The nameplate on a cabinet's plastic front must read upright whether the cabinet stands or lies, so a user turns it by a quarter with the fingers. Design the nameplate; sizes in mm from the pivot's axis and the front surface.

- Pivot: a bore of 8, 10 deep, open at the back.
- Friction: a wave washer, 15.6 outside and 12.8 inside, lies in a recess 16.6 across and 0.6 deep, and works at 0.9 high.
- Stops: a slot 1.8 wide on a radius of 10.5, through a floor 3 thick. Seen from the front, it runs over the upper right, and its end rounds are centred 24° below three o'clock and 24° to the left of twelve.
- A 29 square boss in the grille must stay hidden.
- It may stand 5 proud at most.
- A hand may force it against a stop with 1 N m.
- It presses in without tools and must be flame retardant.
- 2000 a year.

Everything the nameplate needs can be moulded in one piece of PC-ABS V0: face, pivot, washer seat and stop.

The face is 32 mm square, which covers the 29 mm boss, and its wall is 2 mm thick. The rim floats 0.3 mm off the surface, so that the washer works at 0.9 mm and the barbs can click home. The front then stands 4 mm proud.

The pivot is a split post of two prongs, each 4 mm wide, with 0.1 mm of play in the bore. Barbs reach 0.5 mm past the bore's edge at the back. A ring at radius 6.5 to 7.4 presses on the washer.

The stop is a curved lug 1.2 mm thick and about 10.4 mm long, loaded on its end. From 1 N m it takes 95 N, and 95 × 3.5 / (1.2 × 10.4² / 6) gives about 15 MPa at its root.

The mould parts at the rim. The barbs are undercut, so two slides form them.

The model, in CadQuery:

```python
"""Badge. Its rim lies on z = 0 and its face looks up; the lettering is left off."""

import math
import cadquery as cq

BEZEL_WALL = 3
BEZEL_EDGE_R = 1
CORNER_R = 0.8  # inside corners between walls
ROOT_R = 0.7  # roots of ribs and corners of slots
DRAFT = 1
RIB_DRAFT = 0.6
BAR_DEPTH = 10
BADGE = 32
BADGE_PROUD = 4
BADGE_GAP = 0.3  # under its rim, so that the barbs click home
BADGE_H = BADGE_PROUD - BADGE_GAP
BADGE_GRIP = BAR_DEPTH + BADGE_GAP  # from its rim to its barbs
BADGE_EDGE_R = 0.5
BADGE_WALL = 2
EYE_D = 8
BADGE_BARB = 0.6
CATCH_R = 0.2  # in the barb's corner and on the eye's edge
BADGE_PRONG = 4  # width of the post's two halves
PRONG_T = 1.1
PRONG_NOSE = 2.5
PRONG_PLAY = 0.1
BADGE_WASHER = (15.6, 12.8, 0.2, 0.9)  # three-wave preload washer of a 625 bearing, at its working height; it stands 1.9 high when free
BADGE_SEAT = (6.5, 7.4)  # radii of the ring that bears on it
WASHER_POCKET = (16.6, BADGE_WASHER[3] - BADGE_GAP)  # in the hub
STOP_T = 1.2  # a curved lug, which bears 1 N m on end
STOP_ARC = 50
STOP_R = 10.5
STOP_REACH = BADGE_GAP + BEZEL_WALL  # through the hub's floor
BADGE_TURN = 90  # for lying in a rack


def lean(length, angle=DRAFT):
    """How far a drafted face moves over that length."""
    return length * math.tan(math.radians(angle))


def polar(radius, angle):
    """The point at that radius and angle."""
    return radius * math.cos(math.radians(angle)), radius * math.sin(math.radians(angle))


def level(z):
    """Selects the edges at that height, within the badge's walls."""
    reach = BADGE / 2 - 2 * BADGE_WALL
    return cq.selectors.BoxSelector((-reach, -reach, z - 0.01), (reach, reach, z + 0.01))


r, roof, tip = EYE_D / 2 - PRONG_PLAY, BADGE_H - BADGE_WALL, -BADGE_GRIP - PRONG_NOSE

hollow = (
    cq.Workplane("XY")
    .placeSketch(cq.Sketch().rect(BADGE - 2 * BADGE_WALL, BADGE - 2 * BADGE_WALL).vertices().fillet(CORNER_R))
    .extrude(roof, taper=2 * DRAFT)
    .faces(">Z").edges().fillet(ROOT_R)
)
badge = (
    cq.Workplane("XY")
    .placeSketch(cq.Sketch().rect(BADGE, BADGE).vertices().fillet(BEZEL_EDGE_R))
    .extrude(BADGE_H, taper=2 * DRAFT)
    .faces(">Z").edges().fillet(BADGE_EDGE_R)
    .cut(hollow)
)

# split post with its barb
split = (
    cq.Workplane("XY", origin=(0, 0, tip))
    .rarray(1, 2 * BADGE_PRONG, 1, 2)
    .rect(2 * EYE_D, BADGE_PRONG)
    .extrude(roof - tip, taper=DRAFT)
)
post = (
    cq.Workplane("XZ")
    .polyline([
        (r - PRONG_T, roof),
        (r - PRONG_T + lean(roof - tip, RIB_DRAFT), tip),
        (r - BADGE_BARB / 2, tip),
        (r + BADGE_BARB, -BADGE_GRIP - BADGE_BARB),
        (r + BADGE_BARB, -BADGE_GRIP),
        (r, -BADGE_GRIP),
        (r, -WASHER_POCKET[1]),
        (r + BADGE_BARB, 0),
        (r + BADGE_BARB + lean(roof), roof),
    ])
    .close()
    .revolve(360, (0, 0, 0), (0, 1, 0))
    .cut(split)
)

# stop lug
near, far = STOP_R - STOP_T / 2, STOP_R + STOP_T / 2
start, end = BADGE_TURN - STOP_ARC / 2, BADGE_TURN + STOP_ARC / 2
lug = (
    cq.Workplane("XY", origin=(0, 0, roof))
    .moveTo(*polar(far, start))
    .threePointArc(polar(far, BADGE_TURN), polar(far, end))
    .tangentArcPoint(polar(near, end), relative=False)
    .threePointArc(polar(near, BADGE_TURN), polar(near, start))
    .tangentArcPoint(polar(far, start), relative=False)
    .close()
    .extrude(-roof - STOP_REACH, taper=RIB_DRAFT)
)

# seat of the wave washer
inner, outer = BADGE_SEAT
seat = (
    cq.Workplane("XZ")
    .polyline([(inner, 0), (outer, 0), (outer + lean(roof), roof), (inner - lean(roof), roof)])
    .close()
    .revolve(360, (0, 0, 0), (0, 1, 0))
)

badge = badge.union(post).union(lug).union(seat)
badge = badge.edges(level(roof)).fillet(ROOT_R)  # roots
badge = badge.edges(level(-WASHER_POCKET[1])).fillet(ROOT_R)  # shoulders
badge = badge.edges(level(-BADGE_GRIP)).edges(cq.selectors.RadiusNthSelector(0)).fillet(CATCH_R)  # barbs

result = badge
```
